Between a quadcopter's battery and its roof plate lies a layer that stops the pack from sliding under its strap; 500 a year. The pack weighs 30 g, is up to 50 mm long and pushes sideways with 6 N in a crash, while a hard landing presses it down with 21 N. Measured from the middle of a slot in the roof, 17.5 mm long fore and aft and 5 mm wide, screw heads 3.8 mm across and 2 mm high stand at x 20.6, y ±10 and at x -33.4, y ±8.2 mm. They must come out without disturbing this layer. The roof also has windows up to 5.6 mm either side of the centreline, from about 13 mm in front of and behind the middle. Its edge at the strap is at y ±8.4.

Grip and a little cushioning point to rubber, and self-adhesive sheet needs no fastener. A laser engraves the grip and cuts the outline, so there is no tool to pay for at 500 a year.

The sheet is 1.5 mm thick. The screw heads stand 0.5 mm above it, so the pack lies between them.

The outline is an H, 40 mm long and 18.2 mm wide at its ends. Its legs run beside the roof's windows, so the adhesive sits mostly on solid plate. The slot, 18 x 5.2 mm, leaves the roof's own slot open. At the strap the pad narrows to 14.4 mm and stays inside the roof's edge. Cut-outs of 4.2 mm clear the front screws, and the rear ones lie beyond its end.

Grooves 0.3 mm deep cross at right angles every 1.5 mm and leave small diamonds that bite into the pack's wrap.

The part in build123d (millimetres):

```python
"""Battery pad."""

from build123d import *

FRONT_POST, REAR_POST = (20, 10), (-34, 8.2)
POSTS = [(x, side * y) for x, y in (FRONT_POST, REAR_POST) for side in (1, -1)]
PAD_X, PAD_L, PAD_T = -0.6, 40, 1.5
PAD_QUARTER = [(13.2, 1.6, 4), (15, 5, 1.2), (PAD_L / 2, 5.3, 0.5), (PAD_L / 2, 9.1, 0.5), (12.8, 8.4, 3), (10.4, 7.2, 3)]
PAD_SLOT, PAD_SLOT_R = (18, 5.2), 2.2
GRIP_PITCH, GRIP_LINES, GRIP_GROOVE, GRIP_DEPTH, GRIP_ANGLES = 1.5, 27, 0.45, 0.3, (45, -45)
HEAD_ROOM_D = 4.2


def outline(corners):
    """A face through corners (x, y, radius)."""
    with BuildSketch(mode=Mode.PRIVATE) as shape:
        with BuildLine():
            Polyline([corner[:2] for corner in corners], close=True)
        make_face()
        for x, y, radius in corners:
            if radius:
                fillet(shape.vertices().sort_by_distance((x, y, 0))[0], radius)
    face = shape.face()
    return face if face.normal_at().Z > 0 else -face


def both_sides(corners):
    """The corners of the left half, followed by their mirror images."""
    return corners + [(x, -y, radius) for x, y, radius in reversed(corners) if y]


def pad_face():
    """An H with a slot in the middle."""
    with BuildSketch(mode=Mode.PRIVATE) as pad:
        add(outline(both_sides(PAD_QUARTER + [(-x, y, radius) for x, y, radius in reversed(PAD_QUARTER)])))
        RectangleRounded(*PAD_SLOT, PAD_SLOT_R, mode=Mode.SUBTRACT)
        with Locations([(x - PAD_X, y) for x, y in POSTS[:2]]):
            Circle(HEAD_ROOM_D / 2, mode=Mode.SUBTRACT)  # round the front screws
    return pad.face()


with BuildPart() as pad:
    extrude(pad_face(), PAD_T)
    for angle in GRIP_ANGLES:
        with BuildSketch(Plane.XY.offset(PAD_T).rotated((0, 0, angle))):
            with GridLocations(0, GRIP_PITCH, 1, GRIP_LINES):
                Rectangle(2 * PAD_L, GRIP_GROOVE)
        extrude(amount=-GRIP_DEPTH, mode=Mode.SUBTRACT)

result = pad.part
```
